Two rows of 3 mm crossed rollers carry a slide's table along this fixed rail, 9 mm either side of centre and 4.5 above the rail's seat, under moments up to 7.3 N m in motion and 15 N m of yaw at a stop blow. From the front of the aluminium body below, M4 screws come up at 6 and 31, 3 mm pins stand 5 proud at 23 and 45, and an M4 mounting bolt with its 7 mm head must pass down at 15; the 40 mm cages run back to 47.3 and, in a longer stroke, forward to 2.8 ahead of the body, and screws with 7.5 mm heads must keep them in at both ends. The facing rails stand 19.4 apart, the table's roof is 9.2 above the seat, and an end plate's window, 17.6 x 9 mm, surrounds the front; 1,500 a year, indoors.

Rollers need hard races, while the rail also needs threads and pin holes. So it is 100Cr6, milled soft, with only the races induction hardened and then ground.

The section is 16.6 x 8 mm. That leaves 1.4 mm to each facing rail for the cage, and 0.5 mm of room in the window. At 55 mm long it reaches from 6 mm ahead of the body to 49 mm, covering the cages in both strokes. Each race has a 90° groove with a run-out for the wheel in its root and a lead-in at each end.

Yaw goes to the pins: 15 N m over 22 mm is about 680 N each. The front pin enters a round hole and the rear one a short slot, so spacing errors cannot bind. The screws only hold the rail down.

An 8 mm hole passes the mounting bolt's head. Two M3 threads in each end, 4 mm off centre, bring the wide screw heads over the cages' ribs.

The part in CadQuery (millimetres):

```python
"""Centre rail. Its origin is the middle of its base."""

import math
import cadquery as cq

LEAD = 0.3
POINT = 140  # drill point angle
PITCH = {3: 0.5, 4: 0.7, 5: 0.8, 8: 1}
REAM_STOCK, REAM_ROOM = 0.2, 0.55  # a reamed hole's pilot is so much narrower and deeper
RAIL_SEAT = 18
MOUNT_X = (15, 55)
RAIL_SCREW_X = (6, 31)
PIN_X, PIN_D, PIN_L = (23, 45), 3, 10  # ISO 2338 m6 pins in H7 holes line the centre rail up with the bores
PIN_SLOT_L, PIN_HOLE = 4, PIN_L / 2 + 0.5  # in the rail; the rear pin stands in a slot
ACCESS_D = 8  # passes the head of an M4 mounting bolt
RAIL_H, RAIL_EDGE = 8, 0.3
RACE_Y, RACE_Z, RACE_GAP = 9, 22.5, 1.4
ROLLER_D = 3
VEE = ROLLER_D / math.sqrt(2)  # from a roller's centre to the root of its groove
VEE_RELIEF_W, VEE_RELIEF_DEPTH = 0.4, 0.1  # run-out for the grinding wheel
RACE_MOUTH_R = 0.5  # root of the lead-in at each end of a race
CENTRE_RAIL_L, CENTRE_RAIL_W, CENTRE_RAIL_NOSE = 55, 2 * RACE_Y - RACE_GAP, 6  # its nose carries the cages in the longer strokes that share this rail
CENTRE_RAIL_X = CENTRE_RAIL_L / 2 - CENTRE_RAIL_NOSE
CENTRE_END_Y = (-4, 4)
END_THREAD = 6
UP = (0, 0, 1)
DOWN = (0, 0, -1)
REAR = (1, 0, 0)


def point_length(d):
    return d / 2 / math.tan(math.radians(POINT / 2))


def core_depth(size, thread):
    """How deep the tap drill goes for a blind thread."""
    return thread + 1.5 * PITCH[size] + 0.05


def stepped(d, depth, core_d, core):
    """The cutter for a blind hole with a lead-in and a narrower, pointed core."""
    return (
        cq.Workplane("XZ")
        .polyline([
            (0, 0),
            (d / 2 + LEAD, 0),
            (d / 2, -LEAD),
            (d / 2, -depth),
            (core_d / 2, -depth),
            (core_d / 2, -core),
            (0, -core - point_length(core_d)),
        ])
        .close()
        .revolve(360, (0, 0), (0, 1))
        .val()
    )


def tapped(size, thread):
    """A blind thread with its core hole."""
    return stepped(size, thread, size - PITCH[size], core_depth(size, thread))


def reamed(d, depth):
    """A blind reamed hole with its pilot."""
    return stepped(d, depth, d - REAM_STOCK, depth + REAM_ROOM)


def dowel_slot(at, length, width, depth):
    """A short slot along x, with its lead-in."""
    slot = cq.Workplane("XY", origin=at).slot2D(length, width).extrude(depth)
    lead = (
        cq.Workplane("XY", origin=at)
        .slot2D(length + 2 * LEAD, width + 2 * LEAD)
        .extrude(LEAD, taper=45)
    )
    return slot.union(lead)


rail = (
    cq.Workplane("XY")
    .box(CENTRE_RAIL_L, CENTRE_RAIL_W, RAIL_H, centered=(True, True, False))
    .edges("|X")
    .chamfer(RAIL_EDGE)
)

# The square ways that the crossed rollers run in, with a run-out in each root
races = cq.Workplane("YZ").pushPoints([(side * RACE_Y, RACE_Z - RAIL_SEAT) for side in (-1, 1)])
rail = rail.cut(races.polygon(4, 2 * VEE).extrude(CENTRE_RAIL_L / 2, both=True))
rail = rail.cut(
    races.rect(2 * (VEE + VEE_RELIEF_DEPTH), VEE_RELIEF_W).extrude(CENTRE_RAIL_L / 2, both=True)
)

# Holes from below
rail = (
    rail.copyWorkplane(cq.Workplane(cq.Plane((0, 0, 0), REAR, DOWN)))
    .pushPoints([(x - CENTRE_RAIL_X, 0) for x in RAIL_SCREW_X])
    .cskHole(4, 4 + 2 * LEAD, 90)
    .pushPoints([(MOUNT_X[0] - CENTRE_RAIL_X, 0)])
    .cskHole(ACCESS_D, ACCESS_D + 2 * LEAD, 90)
    .pushPoints([(PIN_X[0] - CENTRE_RAIL_X, 0)])
    .cutEach(lambda loc: reamed(PIN_D, PIN_HOLE).moved(loc), True)
)
rail = rail.cut(dowel_slot((PIN_X[1] - CENTRE_RAIL_X, 0, 0), PIN_SLOT_L, PIN_D, PIN_HOLE))

# The outline of a race's lead-in
race_mouth = (
    cq.Sketch()
    .rect(ROLLER_D + 2 * LEAD, ROLLER_D + 2 * LEAD, angle=45)
    .vertices()
    .fillet(RACE_MOUTH_R + LEAD)
)

for way in (-1, 1):
    end_x = way * CENTRE_RAIL_L / 2
    for side in (-1, 1):
        mouth = cq.Plane((end_x, side * RACE_Y, RACE_Z - RAIL_SEAT), UP, (-way, 0, 0))
        rail = rail.cut(cq.Workplane(mouth).placeSketch(race_mouth).extrude(LEAD, taper=45))
    rail = (
        rail.copyWorkplane(cq.Workplane(cq.Plane((end_x, 0, RAIL_H / 2), (0, 1, 0), (way, 0, 0))))
        .pushPoints([(y, 0) for y in CENTRE_END_Y])
        .cutEach(lambda loc: tapped(3, END_THREAD).moved(loc), True)
    )

result = rail
```
